The thin steel cup of a strain wave gear is screwed to its hub by eight M6 screws, tightened hard to carry 137 N m by friction. Something must spread the force of the heads over the cup's floor.

- Cup floor: a flat boss, 20 mm bore and 40 mm outside, with eight 6.6 mm holes on a 30 mm circle.
- From the boss outward, 16.5 mm are free before the gear's turning cam, and the M6 heads must fit in that as well.
- A 14 mm shaft turns through the middle.
- The cup flexes at every turn, and a scratch or dent could start a crack.
- Runs in grease, 1,500 a year.

Ordinary separate washers won't go in. The holes are 2 × 15 × sin 22.5° = 11.5 mm apart, and M6 washers are 12 mm across. Small ones of 11 mm would go in, but hang over both edges of the boss by 0.5 mm. One ring under all eight heads does the work and can't be left out at a single screw.

It covers the boss: 40 mm outside, 20.5 mm bore, which leaves over 3 mm round the shaft. I make it 5 mm thick, so that it spreads the load between heads. With 6 mm of screw head that comes to 11 mm, and 5.5 mm stay free before the cam.

All edges on the bore and rim are chamfered by 0.5 mm, so that none digs into the cup. The holes are 6.6 mm, as in the cup. Merely drilled, they would have sharp edges, and a burr there would dent the cup: all eight have a 0.3 mm chamfer at both ends, so that either face can lie on the cup.

Tight M6 heads would sink into soft steel, so it is 42CrMo4, bought quenched and tempered to at least 900 MPa, as annealed bar is much softer: turned from bar, drilled, chamfered, and blackened.

The part in FreeCAD (millimetres):

```python
"""Clamp ring."""

import math
import FreeCAD as App
import Part
from FreeCAD import Vector


def ring(circle, count, first=0):
    return [polar(circle / 2, first + 360 * k / count) for k in range(count)]


def polar(radius, angle):
    return Vector(radius * math.cos(math.radians(angle)), radius * math.sin(math.radians(angle)), 0)


CLEAR = {3: 3.4, 4: 4.5, 5: 5.5, 6: 6.6, 8: 9, 10: 11, 12: 13.5, 16: 18}  # ISO 273 medium, but M16 has 18 instead of 17.5
LEAD_IN = 0.5
FLEX_CIRCLE = 30
BEND_HUB_HOLES = ring(FLEX_CIRCLE, 8, 22.5)
CLAMP_T = 5
CLAMP_EDGE = 0.3  # chamfer at both ends of the holes, so that no burr dents the cup


def circles(shape):
    return [e for e in shape.Edges if isinstance(e.Curve, Part.Circle)]


washer = Part.makeCylinder(40 / 2, CLAMP_T)
washer = washer.cut(Part.makeCylinder(20.5 / 2, CLAMP_T + 2, Vector(0, 0, -1)))
washer = washer.makeChamfer(LEAD_IN, circles(washer))

for at in BEND_HUB_HOLES:
    washer = washer.cut(Part.makeCylinder(CLEAR[6] / 2, CLAMP_T + 2, at - Vector(0, 0, 1)))
washer = washer.makeChamfer(CLAMP_EDGE, [e for e in circles(washer) if e.Curve.Radius < CLEAR[6]])  # the holes' edges only

result = washer
Part.show(result)
```
